Joins a robot arm's first link to the shaft that swings it.

- Datum: the shaft's top face, z = 0, with x towards the elbow.
- Shaft: 24.96 mm outside, standing 14 mm above a bearing's inner ring. Four M3 threads on a 19 mm circle at 45 degrees, a 3 mm dowel at x = -9.5, and a 12 mm bore.
- A fixed belt pulley surrounds the shaft: 33 mm bore, 68 mm over its teeth, top at z = 0.6.
- Link: an 88 mm round seat facing up at z = 4.5. M3 threads at radius 40.5, at ±65 and ±135 degrees; a 3 mm dowel at 180 degrees.
- The link's lid lies on this part at z = 13, with two M3 screws at x = -15.6, y = ±15.6.
- A 4 mm suction tube comes up the shaft and leaves towards the elbow below the lid.
- Load: 10 N m of drive, 5 N m of tilt. 200 a year.

The link's seat is outside the pulley and the shaft is inside it, so the hub has to reach over the top like a mushroom. A 28.6 mm stem goes down through the 33 mm bore and fits over the shaft. An 88 mm rim, 5 mm thick, rests on the link's seat, 3.9 mm above the pulley. The wide rim takes the tilt, so the lid is only a cover.

The stem stops 0.1 mm above the bearing, so the hub seats on the shaft's end and not on the bearing. Four sunk screws hold it. If they slipped, the dowel alone would see 10 / 0.0095 = 1,050 N, about 150 MPa in shear.

For the tube there is an 11 mm bore and a slot towards the elbow, 5 mm wide and 11 mm deep. The slot cuts through the rim on that side, where there is no screw.

I turn it from a sawn 6061 blank and mill the slot and holes.

CAD program (build123d, mm):

```python
"""Drive hub. Here z = 0 is the upper face of the bearing's inner ring, 14 mm below the shaft's top face."""

import math
from collections import namedtuple
from build123d import *

Turned = namedtuple("Turned", "start outside inside")  # steps (diameter, up to z) from z = start


def polar(radius, angle, centre=(0, 0)):
    return (centre[0] + radius * math.cos(math.radians(angle)), centre[1] + radius * math.sin(math.radians(angle)))


def ring(diameter, count, start=0, centre=(0, 0)):
    return [polar(diameter / 2, start + 360 * k / count, centre) for k in range(count)]


def both_sides(points):
    return [(x, side * y) for x, y in points for side in (1, -1)]


CLEARANCE = {2: 2.4, 2.5: 2.9, 3: 3.4, 4: 4.5, 5: 5.5, 6: 6.6}
COUNTERBORE = {3: 6, 4: 8, 5: 9}
SLIP = 0.04  # comes off each spigot
LEAD_IN = 0.3
HEIGHT = 360
TOP_T = 7
B6805 = (25, 37, 7)
SHOULDER_R = 46
LINK1_T = 38
LINK1_Z = HEIGHT + TOP_T + 3
LID_T = 3
BOSS_IN = 5.5
PAIR_Z = 364
PAIR_TOP = PAIR_Z + 2 * B6805[2]
SHAFT_TOP = 392
SHAFT_BOLTS = ring(19, 4, 45)
SHAFT_DOWEL = (-9.5, 0)
HUB_DOWEL_D = 3
HUB_D, HUB_RIM, HUB_BOSS, HUB_BORE, HUB_SINK, HUB_SLOT, HUB_SLOT_DEEP, HUB_SEAT = 88, 5, 56, 11, 9, 5, 11, 26.5  # the seat: above the link's underside
HUB_H, HUB_UNDER = LINK1_Z + LINK1_T - LID_T - PAIR_TOP, LINK1_Z + HUB_SEAT - PAIR_TOP
HUB_BOLTS, LINK_DOWEL = both_sides([polar(SHOULDER_R - BOSS_IN, angle) for angle in (65, 135)]), (BOSS_IN - SHOULDER_R, 0)
HUB_LID_BOLTS = both_sides([polar(22, 135)])
DRIVE_HUB = Turned(0.1, [(28.6, HUB_UNDER), (HUB_D - SLIP, HUB_UNDER + HUB_RIM), (HUB_BOSS, HUB_H)],
                   [(B6805[0], SHAFT_TOP - PAIR_TOP), (HUB_BORE, HUB_H)])  # seats on the shaft's end, and carries the link by its rim
DOWN = (Align.CENTER, Align.CENTER, Align.MAX)


def level(points, z):
    return [Pos(x, y, z) for x, y in points]


def bore(places, diameter, depth):
    with Locations(*places):
        Cylinder(diameter / 2, depth, align=DOWN, mode=Mode.SUBTRACT)


def counterbore(places, size, sink, through):
    bore(places, CLEARANCE[size], through)
    bore(places, COUNTERBORE[size], sink)


def flank(start, steps, way):
    """(radius, z) along the outside (way 1) or the bore (-1), with a lead-in on each corner that stands out."""
    points, low = [], start
    for k, (diameter, high) in enumerate(steps):
        r = diameter / 2
        drop = [way * (diameter - steps[j][0]) / 2 if 0 <= j < len(steps) else 1 for j in (k - 1, k + 1)]
        first, last = [LEAD_IN if d > 2 * LEAD_IN and diameter > 9 * (way < 0) else 0 for d in drop]
        points += [(r - way * first, low), (r, low + first)] if first else [(r, low)]
        points += [(r, high - last), (r - way * last, high)] if last else [(r, high)]
        low = high
    return points


def half_section(shape):
    with BuildSketch(Plane.XZ) as sketch:
        Polygon(*flank(shape.start, shape.outside, 1), *flank(shape.start, shape.inside, -1)[::-1], align=None)
    return sketch.sketch


web = HUB_H - (SHAFT_TOP - PAIR_TOP)
with BuildPart() as hub:
    revolve(half_section(DRIVE_HUB), Axis.Z)
    counterbore(level(SHAFT_BOLTS, HUB_H), 3, HUB_SINK, web)
    bore(level([SHAFT_DOWEL], HUB_H), HUB_DOWEL_D, web)
    bore(level(HUB_BOLTS, HUB_UNDER + HUB_RIM), CLEARANCE[3], HUB_RIM)
    bore(level([LINK_DOWEL], HUB_UNDER + HUB_RIM), HUB_DOWEL_D, HUB_RIM)
    bore(level(HUB_LID_BOLTS, HUB_H), 3, HUB_H - HUB_UNDER)
    with Locations((0, 0, HUB_H)):  # the suction tube leaves here
        Box(HUB_D, HUB_SLOT, HUB_SLOT_DEEP, align=(Align.MIN, Align.CENTER, Align.MAX), mode=Mode.SUBTRACT)

result = hub.part
```
